The branch circuit's earth wire ends at this terminal, on the inside of a steel box wall.

- Takes one copper wire, 14 to 6 AWG, clamped by an M6 x 10 set screw that is turned from the open front of the box.
- The wire arrives parallel to the wall.
- Held by one M5 x 12 screw from outside. The screw first passes a 1.2 mm washer, the 1.5 mm wall and a 1 mm earth contact strip, against which the terminal must press flat.
- The screw's axis is 10.5 mm above the strip's horizontal leg, which lies below the terminal.
- Fault current passes until the fuses clear.
- Dry indoor air, copper wire, plated steel screw.
- 3,000 a year, with no tool budget.

A solid block is the plainest way to join wire, strip and screw. I saw 24 mm lengths from 10 x 14 mm bar in 6061-T6, drill and tap them, and tin them so that copper wire does not sit on bare aluminium.

The M5 thread runs through the 10 mm width. After washer, wall and strip, 8.3 mm of the screw is left to engage. Placed at half the block's height, it leaves 3.5 mm below the block, clear of the strip's leg.

The wire hole is 6.5 mm across and 11 mm deep, which takes stranded 6 AWG with room to enter. It stops 4.5 mm short of the M5 hole, so wire and screw cannot meet. The set screw comes down from the front, 12 mm from the fixing, through nearly 6 mm of thread before it reaches the wire hole. The walls beside the wire are 1.75 mm.

CAD program (FreeCAD, mm):

```python
"""Earth lug."""

import FreeCAD as App
import Part
from FreeCAD import Vector

LUG = (24, 10, 14)
LUG_SET = 12
WIRE_HOLE = (6.5, 11, 5)  # diameter, depth, height


def lug_body():
    """Takes 14 to 6 AWG; the wire comes in along -x under a set screw."""
    x_min = (LUG_SET - LUG[0]) / 2
    x_max = (LUG_SET + LUG[0]) / 2
    body = Part.makeBox(*LUG, Vector(x_min, -LUG[1] / 2, 0))
    wire_hole = Part.makeCylinder(
        WIRE_HOLE[0] / 2, WIRE_HOLE[1], Vector(x_max, 0, WIRE_HOLE[2]), Vector(-1, 0, 0)
    )
    set_hole = Part.makeCylinder(
        3, LUG[2] - WIRE_HOLE[2], Vector(LUG_SET, 0, LUG[2]), Vector(0, 0, -1)
    )
    return body.cut(wire_hole.fuse(set_hole))


cross_hole = Part.makeCylinder(
    2.5, LUG[1] + 2, Vector(0, -LUG[1] / 2 - 1, LUG[2] / 2), Vector(0, 1, 0)
)

result = lug_body().cut(cross_hole).removeSplitter()
Part.show(result)
```
